- Keeps a walking aid's thigh strap from chafing the inner side of the thigh, over clothes, outdoors.
- The strap is 25 mm wide and 1.5 mm thick, and follows a 60 mm radius there. The pad is fixed to the strap's inner face.
- About 150 mm of strap is free between a slider at the back of the thigh and the fitting in front. The pad must leave both clear.
- At each stride the strap pulls the thigh forward with up to 9 N, shared by its two sides.
- The other leg passes close by, so bulk is unwelcome.
- It is washed with the strap. 4,000 a year.

Each side of the strap gives about half of the forward pull, 4.5 N. In front the two sides close in, at about 46 degrees to the pull on average, so each carries about 4.5 / cos 46° = 6.5 N. Round a 60 mm radius, a bare 25 mm strap presses with 6.5 / (60 x 25) = 4.3 kPa, and its edges do the chafing.

The pad is 36 mm wide, so it reaches 5.5 mm past both edges of the strap and brings the pressure down to about 3 kPa. At 4 mm thick it adds little between the legs.

It is about 106 mm long: an arc of 86 degrees round the inner thigh, with a straight 10 mm at each end. That leaves strap free at the slider and at the front fitting.

Fabric-faced foam is die-cut flat, with 6 mm corners that don't catch on clothing. It is sewn to the strap while that lies flat, and takes its curve round the thigh.

The part in CadQuery (millimetres):

```python
"""Thigh pad."""

from math import cos, radians, sin
import cadquery as cq

PAD_CORNER = 6
STRAP_T = 1.5
RING_X, RING_Y, RING_R = 93, 14, 60  # the strap's two arcs round the thigh
THIGH_PAD_W, THIGH_PAD_T, THIGH_PAD_ANGLES, THIGH_PAD_END = 36, 4, (56, 142), 10


def polar(r, angle, about=(0, 0)):
    return (about[0] + r * cos(radians(angle)), about[1] + r * sin(radians(angle)))


def thigh_pad_course(r):
    """The points of an arc round the thigh with a straight at each end, from back to front."""
    ring = (RING_X, RING_Y)
    front_angle, back_angle = (180 - a for a in THIGH_PAD_ANGLES)
    arc_back, arc_front = polar(r, back_angle, ring), polar(r, front_angle, ring)
    middle = polar(r, (front_angle + back_angle) / 2, ring)
    back = polar(THIGH_PAD_END, back_angle - 90, arc_back)
    front = polar(THIGH_PAD_END, front_angle + 90, arc_front)
    return back, arc_back, middle, arc_front, front


r = RING_R - (STRAP_T + THIGH_PAD_T) / 2
inner = thigh_pad_course(r - THIGH_PAD_T / 2)
outer = thigh_pad_course(r + THIGH_PAD_T / 2)

# Foam that stands on edge along the course
pad = (
    cq.Workplane("XY")
    .moveTo(*inner[0])
    .lineTo(*inner[1])
    .threePointArc(inner[2], inner[3])
    .lineTo(*inner[4])
    .lineTo(*outer[4])
    .lineTo(*outer[3])
    .threePointArc(outer[2], outer[1])
    .lineTo(*outer[0])
    .close()
    .extrude(THIGH_PAD_W / 2, both=True)
)

# The corners of its two ends are rounded: the short edges across the thickness
result = pad.edges().filter(lambda e: abs(e.Length() - THIGH_PAD_T) < 0.001).fillet(PAD_CORNER)
```
